Needed: the cabinet's half of a door hinge for a sandblast cabinet, 3,000 a year. The pin is 4 mm thick and upright, 468 mm long. Its axis lies 3.8 mm behind the rear panel's face, and heights count from its lower end. The door's half has four knuckles, each 51 mm long and 7.6 mm across, which begin at 52.5, 156.5, 260.5 and 364.5. The rear panel takes M5 screws 20 mm from the axis at heights 21, 163, 305 and 447. The door weighs only a few kilograms, but its foam seal pushes on the hinge with about 120 N all the time it is shut, and the door must swing through 180 degrees in a dusty room.

The seal's push runs along the whole edge of the door, so a hinge as long as the pin holds that edge straighter than two short ones would.

The leaf is one strip of 1.5 mm steel, laser cut, with its knuckles curled from the same sheet. There are five, each 52 mm long, filling the spaces at both ends and between the door's four, with 0.5 mm of play at each joint. They curl 280 degrees round a bore of 4.6 mm, which leaves room for the coat and for a pin that is not quite straight. That radius also fixes the axis: 1.5 of sheet plus 2.3 makes the 3.8 mm asked for.

Between the knuckles the strip is cut back to 4.3 mm from the axis, so the door's knuckles, 3.8 in radius, turn past it. The flat reaches 30 mm from the axis. Four 6 mm holes give the M5 screws room to line the hinge up before they are tightened.

CAD program (build123d, mm):

```python
"""Fixed leaf."""

from collections import namedtuple
from math import atan, cos, degrees, radians, sin, tan
from build123d import *

SHEET, HEAVY, STRIP = 1.2, 1.5, 2
CLEAR = {4: 4.5, 5: 6, 6: 7.5}  # clearance holes; M5 and M6 take up the scatter of the bends
LAP = 1
HALF_W, HALF_D = 430, 280
FLOOR_Z = 820
FRONT_Z = 1190
SLOPE = 21
ROOF_L = 2 * HALF_D / cos(radians(SLOPE))
FRONT, RIGHT = Plane.XZ.offset(HALF_D).location, Plane.YZ.offset(HALF_W).location  # outer faces: x to the right, y up, z outward
REAR, LEFT = Rot(Z=180) * FRONT, Rot(Z=180) * RIGHT
SIDES = [(FRONT, HALF_W), (RIGHT, HALF_D), (REAR, HALF_W), (LEFT, HALF_D)]
ROOF, ROOF_ROWS = Location((0, -HALF_D, FRONT_Z), (SLOPE, 0, 0)), (17, ROOF_L - 17)
LEG_BOLT = 39
LEG_ROWS = (845, 885)
SHELF_ROW = 534
FRAME_Z = FLOOR_Z - LAP
RIM_BOLT = 14
BARS_X = range(-300, 301, 150)
RIM_Z = FRAME_Z - LAP - 2 * SHEET
RIM_W = 390
RIM_D = 240
MOUTH = 42
THROAT_Z = 445
MOUTH_ROW = 422
STEEP, SHALLOW = (degrees(atan((RIM_Z - THROAT_Z) / (rim - MOUTH))) for rim in (RIM_D, RIM_W))
HOPPER_SIDE = Rot(Z=90) * Location((0, -MOUTH, THROAT_Z), (180 - SHALLOW, 0, 0))
SEAM_ROWS = (50, 185, 320, 455)
BOTH_WAYS = [Rot(), Rot(Z=180)]
HINGE_Z, HINGE_L, KNUCKLES, HINGE_PIN, LEAF_W = 925, 468, 9, 4, 30
HINGE_ROWS = (946, 1088, 1230, 1372)
HINGE_R = HINGE_PIN / 2 + 0.3
HINGE_AT = Vector(HALF_W + 2, HALF_D + HEAVY + HINGE_R, HINGE_Z)
LEAVES = REAR * Pos(-HINGE_AT.X, HINGE_Z, HEAVY)
LATCH_X, LATCH_Z = 381, 1057
LATCH = FRONT * Pos(LATCH_X, LATCH_Z)
LATCH_BOLT = 24
WINDOW_UP = 247
WINDOW = ROOF * Pos(0, WINDOW_UP)
WINDOW_H = 15
WINDOW_BOLTS = [(x, y) for x in (-246, -82, 82, 246) for y in (-162, 162)] + [(x, y) for x in (-315, 315) for y in (-97, 97)]
PORTS = [(-173, 1064), (173, 1064)]
RING_H = 11
RING_PCD = 207
RING_BOLTS = [tuple(p.position)[:2] for p in PolarLocations(RING_PCD / 2, 6)]
RING_GAP = 1.7
DUST_AT = (-60, 1170)
DUST_PCD = 84
PLASTIC = 2
LAMP_Z = 1345
LAMP_X = -80
CLIP_HOLE = 25
LAMP_CLIPS = (LAMP_X - 160, LAMP_X + 160)
BOX_AT = (-180, 1275)
BOX_EARS = 54
CORD_CLIP = LEFT * Pos(-220, 1180) * Rot(Z=150)
CORD_BAND = 1.2
CORD_BOLT = 9.5


def roof_z(y):
    return FRONT_Z + (y + HALF_D) * tan(radians(SLOPE))


def spread(up, own, other):
    """Half the width of a hopper wall, `up` its slope from the throat."""
    return MOUTH + up * sin(radians(own)) / tan(radians(other))


def on(face, points):
    return [face * Pos(*p) for p in points]


Bolts = namedtuple("Bolts", "size length over under places")
TAB = RIGHT * Pos(Z=MOUTH - HALF_W)
BOLTS = {
    "roof": Bolts(5, 10, 0, 2 * SHEET + LAP, on(ROOF, [(x, y) for x in range(-387, 388, 129) for y in ROOF_ROWS])),
    "left": Bolts(5, 10, 0, 2 * SHEET + LAP, on(LEFT, [(HALF_D - 14, z) for z in (935, 1040, 1145)] + [(14 - HALF_D, z) for z in (935, 1075, 1215, 1355)] + [(-y, roof_z(y) - 15) for y in range(-210, 211, 140)])),
    "hinge": Bolts(5, 10, HEAVY, SHEET, on(REAR, [(20 - HINGE_AT.X, z) for z in HINGE_ROWS])),
    "seam": Bolts(5, 10, 0, 2 * SHEET, [way * p for way in BOTH_WAYS for p in on(HOPPER_SIDE, [(s * (spread(up, SHALLOW, STEEP) - 14), up) for s in (-1, 1) for up in SEAM_ROWS]) + on(TAB, [(y, MOUTH_ROW) for y in (13 - MOUTH, MOUTH - 13)])]),
    "lamp": Bolts(5, 10, 0, SHEET + STRIP, on(REAR, [(-x, LAMP_Z - CLIP_HOLE) for x in LAMP_CLIPS])),
    "earth": Bolts(5, 10, 0, SHEET, on(REAR, [(330, 865)])),  # on a spot masked from the coat: takes the M5 rings of the user's earth wire outside, and of a static lead to the work or gun inside; the coated panels are not bonded
    "legs": Bolts(6, 12, HEAVY, SHEET, [p for side, half in SIDES for p in on(side, [(s * (half + HEAVY - LEG_BOLT), z) for s in (-1, 1) for z in LEG_ROWS])]),
    "shelf": Bolts(6, 12, HEAVY, SHEET, [p for side, half in SIDES for p in on(side, [(s * (half + HEAVY - LEG_BOLT), SHELF_ROW) for s in (-1, 1)])]),
    "rim": Bolts(6, 16, FLOOR_Z - RIM_Z, SHEET, on(Location((0, 0, FLOOR_Z), (180, 0, 0)), [(x, s * (HALF_D - RIM_BOLT)) for s in (-1, 1) for x in BARS_X] + [(s * (HALF_W - RIM_BOLT), y) for s in (-1, 1) for y in (-190, 0, 190)])),  # one at each end of each crossbar
    "window": Bolts(4, 25, WINDOW_H, SHEET, on(WINDOW, WINDOW_BOLTS)),
    "rings": Bolts(4, 20, RING_GAP + RING_H, SHEET, [p for port in on(FRONT, PORTS) for p in on(port, RING_BOLTS)]),
    "latch": Bolts(4, 10, HEAVY, SHEET, on(LATCH, [(4, -LATCH_BOLT), (4, LATCH_BOLT)])),
    "dust": Bolts(4, 10, PLASTIC + 1, SHEET, [LEFT * Pos(*DUST_AT) * p for p in PolarLocations(DUST_PCD / 2, 4)]),
    "box": Bolts(4, 10, PLASTIC + 1, SHEET, on(LEFT * Pos(*BOX_AT), [(-BOX_EARS, 0), (BOX_EARS, 0)])),
    "cord": Bolts(4, 10, 2 * CORD_BAND, SHEET, on(CORD_CLIP, [(CORD_BOLT, 0)])),
}


def plate(outline, face=Pos(), t=SHEET, corners=(), r=0):
    """A flat of sheet; the listed corners are rounded."""
    with BuildSketch(Plane(face)) as flat:
        Polygon(*outline, align=None)
        if corners:
            fillet([flat.vertices().sort_by_distance(outline[k])[0] for k in corners], r)
    extrude(flat.sketch, -t)


def box(x0, x1, y0, y1):
    return [(x0, y0), (x1, y0), (x1, y1), (x0, y1)]


def fold(a, b, angle, face=Pos(), t=SHEET, r=None):
    """A bend along the edge a-b, the blank on its left. Returns the plane beyond: origin mid-edge, x toward a, y outward."""
    a, b, r = Vector(a), Vector(b), r or t
    edge, centre = face * Plane((a + b) / 2, a - b, (0, 0, 1)).location, Pos(Z=-t - r if angle > 0 else r)
    with BuildSketch(Plane(edge * Pos(Z=-t / 2) * Rot(X=90))) as section:
        Rectangle((a - b).length, t)
    revolve(section.sketch, (edge * centre * Rot(Z=180 * (angle > 0))).x_axis, abs(angle))
    return edge * centre * Rot(X=-angle) * centre.inverse()


def holes(places, d, frame=Pos(), reach=8):
    """Holes at places of the product, in a piece that stands at `frame`."""
    with Locations(*[frame.inverse() * p for p in places]):
        Cylinder(d / 2, 2 * reach, mode=Mode.SUBTRACT)


def bolt_holes(frame, *groups):
    for group in groups:
        holes(BOLTS[group].places, CLEAR[BOLTS[group].size], frame)


def leaf(side, width):
    """A hinge leaf toward side x, with every other knuckle; the pin runs along y."""
    pitch, notch, play = HINGE_L / KNUCKLES, HINGE_R + HEAVY + 0.5, 0.5 * (side < 0)
    plate(box(*sorted((side * notch, side * width)), 0, HINGE_L), t=HEAVY)
    for k in range(side < 0, KNUCKLES, 2):
        y0, y1 = k * pitch + play, (k + 1) * pitch - play
        plate(box(*sorted((0, side * notch)), y0, y1), t=HEAVY)
        fold(*[(0, y1), (0, y0)][::side], -280, t=HEAVY, r=HINGE_R)


with BuildPart() as hinge:
    leaf(1, LEAF_W)
    bolt_holes(LEAVES, "hinge")

result = hinge.part
```
